This piece holds an adjustable shock absorber level on a robot carriage, with its axis 49.1 mm above the steel foot plate to which the piece is welded. The absorber's body has an M64 × 2 thread and passes through; a fixed collar and a ring nut, both 88 mm across, clamp it from the two sides. It is set to push back along its axis with no more than 20 kN, the foot plate measures 130 by 100 mm, and 80 are needed a year in a dusty forge.

The force acts 49.1 mm above the weld and bends the upright plate: 20 kN × 49.1 mm = 0.98 kN·m. With a foot 92 wide and 19.05 thick that is 177 N/mm², about half of what S355 bears. A stronger setting of the absorber would use that up quickly, so the 20 kN limit has to be kept.

The hole is plain, 64.5 across. Collar and nut do the clamping, so the lug needs no thread and the absorber slides in until its collar meets the plate. Around the hole the plate reaches 46 mm to the sides and top, and its upper corners are rounded at 40, so both 88 mm faces have steel behind them all round. Below, though, they end only 5.1 mm above the foot plate, and the usual 6 mm fillet weld on plate this thick would hold them off. So both 92 mm lower edges have a 4 mm bevel at 45°; the weld fills it, runs 4 mm out onto the foot plate and ends 4 mm up, 1.1 mm clear of collar and nut. Its throats are then 5.7 mm thick and 15 mm apart, and the bending loads them with 0.98 kN·m / (15 mm × 92 mm × 5.7 mm) = 125 N/mm², less than the plate itself.

With only an outline and one hole, it is laser-cut in one go; the two bevels are then ground, and it is tumbled. After welding it is zinc-plated against rust.

The model, in build123d:

```python
"""Shock lug. The absorber's axis is the z axis, y points up, and the foot plate's top lies at y = -49.12."""

from functools import cache
from build123d import *

SHOCK_Z = 65
SHOCK_D = 64
SHOCK_WEB = 19.05
SHOCK_BEVEL = 4  # the weld fills it, and so stays below the absorber's collar and nut
SHOCK_FOOT = (130, 100, 15.88)


def outline(points):
    """A polygon; a third number rounds that corner."""
    with BuildSketch() as sketch:
        Polygon(*[p[:2] for p in points], align=None)
        for x, y, radius in (p for p in points if len(p) > 2):
            fillet(sketch.vertices().sort_by_distance((x, y, 0))[0], radius)
    return sketch.sketch


SHOCK_SADDLE = [(-46, SHOCK_FOOT[2] - SHOCK_Z), (46, SHOCK_FOOT[2] - SHOCK_Z), (46, 46, 40), (-46, 46, 40)]


@cache
def make_shock_lug():
    with BuildPart() as lug:
        extrude(outline(SHOCK_SADDLE), SHOCK_WEB)
        chamfer(lug.edges().filter_by(Axis.X).group_by(Axis.Y)[0], SHOCK_BEVEL)
        Hole(SHOCK_D / 2 + 0.25)
    return lug.part


result = make_shock_lug()
```
